Please design the cushion that keeps a lithium pouch cell in place inside a small indoor drone. There is one above the cell and one below, so 120,000 a year.

The pouch body is 22.5 mm long, 17 mm wide and 6 mm thick, and its long edges are rounded at 1.8 mm. Beyond the body come a thin sealed end and a protection strip, which should stay free. Above the cell is the flat underside of a circuit board, which covers the middle 11.2 mm of its length, with a rib level with the board on each side. Below it is the floor of a plastic tray. Each gap is 0.7 mm.

The cell weighs 4.5 g. It must not rattle in flight or when the drone is dropped from 1 m, and it swells a little with age, so nothing may clamp it hard. It goes in upside down during assembly and has to stay put until the tray is on.

A pouch that swells wants something soft over its whole flat face, not a hard stop. I use foam 1.0 mm thick in the 0.7 mm gap. Squeezed by 0.3 mm, it takes up the play and can still yield as the cell grows.

The outline follows the flat of the pouch: 22.5 mm long, which stops short of the sealed end, and 17 - 2 x 1.8 = 13.4 mm wide, which stops where the edges begin to round. Corners of 1 mm radius are less likely to peel than sharp ones.

Sheet that is self-adhesive on both faces, die-cut, suits a flat piece in this number, and the adhesive holds the cell to the board while the drone lies upside down. The pad is symmetrical, so the same piece serves above and below, where its outer liner stays on, and cannot be turned the wrong way.

The part in FreeCAD (millimetres):

```python
"""Cell pad."""

import FreeCAD as App
import Part
from FreeCAD import Vector

PAD_R = 1.0
POUCH_L = 25.0
CELL_W = 17.0
CELL_R = 1.8
SEAL_L = 2.5
CELL_PAD = (POUCH_L - SEAL_L, CELL_W - 2 * CELL_R)
CELL_PAD_T = 1.0

length, width = CELL_PAD
pad = Part.makeBox(length, width, CELL_PAD_T, Vector(-length / 2, -width / 2, 0))
corners = [e for e in pad.Edges if abs(e.Vertexes[0].Z - e.Vertexes[1].Z) > CELL_PAD_T / 2]
pad = pad.makeFillet(PAD_R, corners)

result = pad
Part.show(result)
```
